- Joins the rod of an air cylinder to a sliding tongue that runs parallel beside it.
- Datum: the tongue's top face z = 0, its guide axis y = 0; x along the stroke.
- Tongue: flat top from y = -22 to 28, M6 threads at x = 0, y = ±14.
- Rod: axis at y = 110, z = 17. Its M10 x 1.25 thread runs from x = -17 to x = 5 and carries a 5 mm lock nut.
- Force: up to 390 N along x, both ways, once every 6 s over 300 mm.
- Indoors, dry.
- 12 needed each year.

A plain bar does this: S235, 20 x 30 in section and 147 long, milled and nickel plated. It lies across the tongue from y = -22 and ends 15 mm past the rod's axis.

The cylinder sits 110 mm to the side, so the bar bends in the direction of travel. At the tongue's edge that is 390 N × 82 mm / (30 × 20² / 6) = 16 MPa.

The rod screws directly into a cross thread. With the lock nut against the front face at x = -10, 15 mm of thread engages, and turning the rod sets the tongue's end position.

Two M6 screws hold the bar from above. Their heads sit in counterbores 7 mm deep. They must be class 12.9, tightened to 16 N m. The rod pulls far to the side, so the screw at y = 14 has to hold 390 N × 124 mm / 28 mm = 1.7 kN by friction. At a friction of 0.15 a class 8.8 screw (9.4 kN preload) holds only 1.4 kN, and the bar would slip round in its clearance holes; class 12.9 (about 15 kN) holds 2.2 kN.

The part in CadQuery (millimetres):

```python
"""Shuttle link. The tongue's top face lies at z = 38 here."""

import cadquery as cq

CLEAR = {3: 3.4, 4: 4.5, 5: 5.5, 6: 6.6, 8: 9, 10: 11, 12: 13.5}
SINK = {3: 6.5, 4: 8, 5: 10, 6: 11, 8: 15, 10: 18, 12: 20}
TONGUE_Y = (-22, 28)
TONGUE_Z = (16, 38)
LINK_SCREWS = (-14, 14)
SHUTTLE_NOSE = (130, 110, 55)

low = TONGUE_Z[1]
link = (
    cq.Workplane("XY", origin=(0, TONGUE_Y[0], low))
    .box(20, SHUTTLE_NOSE[1] + 15 - TONGUE_Y[0], 30, centered=(True, False, False))
    .copyWorkplane(cq.Workplane("XY", origin=(0, 0, low + 30)))
    .pushPoints([(0, y) for y in LINK_SCREWS])
    .cboreHole(CLEAR[6], SINK[6], 7)
    .copyWorkplane(cq.Workplane("YZ", origin=(10, 0, 0)))
    .pushPoints([SHUTTLE_NOSE[1:]])
    .hole(10)
)

result = link
```
